- A bright section of a toy cannon's centre barrel, threaded on the cannon's axle.
- Axle: cross-shaped, 4.75 mm across, arms 1.82 mm thick. It runs right through and the sleeve must turn with it.
- Datum: the front face of the bush behind. The next barrel piece begins 16.1 mm ahead.
- Slanting rods surround it; their inner sides come within 5.5 mm of the axis at the front end.
- A child slides it along the axle by hand, 90 N at most, and turns the cannon by its barrel.
- Should look like polished metal.
- Volume: 60,000 a year.

Over a 16 mm length, a cross hole that was tight all the way would be hard to push on. So the hole is narrowest in the middle, at 1.78 mm, and opens toward both ends. Only the middle 3.8 mm grips the axle's arms, by 0.04 mm at most. The same taper lets two core pins meet halfway and draw out.

The sleeve is 15.8 mm long, which leaves 0.3 mm in the gap. Outside it is an octagon, 7 mm across its flats, which gives fingers some hold. Its corners are 3.8 mm from the axis, well inside the rods. At the tips of the cross the wall is 1.1 mm in the middle and 0.9 at the ends.

It is moulded in ABS, parted at mid-length, and metallised silver.

CAD program (build123d, mm):

```python
"""Sleeve silver. Z runs forward along the axle; z = 0 is the sleeve's mid-length, 8.1 mm ahead of the front face of the bush behind."""

from functools import cache
from math import radians, tan
from build123d import *

PITCH = 8
CROSS, CROSS_ARM = 4.8, 1.78  # cross hole, at its waist; it grips the flanks of the axle's arms
DRAFT = 0.6
SLOPE = tan(radians(DRAFT))


def outline(points, plane=Plane.XY):
    """A closed polygon on a plane."""
    area = sum(a[0] * b[1] - a[1] * b[0] for a, b in zip(points, [*points[1:], points[0]]))
    with BuildSketch(plane) as sketch:
        Polygon(*(points if area > 0 else points[::-1]), align=None)
    return sketch.sketch


def turned(profile):
    """A body of revolution about Z, from (radius, z) corners."""
    with BuildPart() as body:
        revolve(outline(profile, Plane.XZ), Axis.Z)
    return body.part


@cache
def cross_hole(depth=PITCH / 2):
    """The standard cross hole along Z, opening out both ways from its waist."""
    flare = depth * SLOPE
    with BuildPart() as hole:
        arm = [(CROSS_ARM / 2 + flare, -depth), (CROSS_ARM / 2, 0), (CROSS_ARM / 2 + flare, depth)]
        for plane in (Plane.XZ, Plane.YZ):
            extrude(outline(arm + [(-x, z) for x, z in arm[::-1]], plane), amount=CROSS, both=True)
        add(turned([(0, -depth), (CROSS / 2 + flare, -depth), (CROSS / 2, 0), (CROSS / 2 + flare, depth), (0, depth)]), mode=Mode.INTERSECT)
    return hole.part


def cut(tool, places):
    if places:
        with Locations(*places):
            add(tool, mode=Mode.SUBTRACT)


with BuildPart() as part:
    with BuildSketch():
        RegularPolygon(3.5, 8, major_radius=False, rotation=22.5)
    extrude(amount=PITCH - 0.1, taper=DRAFT)
    mirror(about=Plane.XY)
    cut(cross_hole(PITCH), [(0, 0)])

result = part.part
```
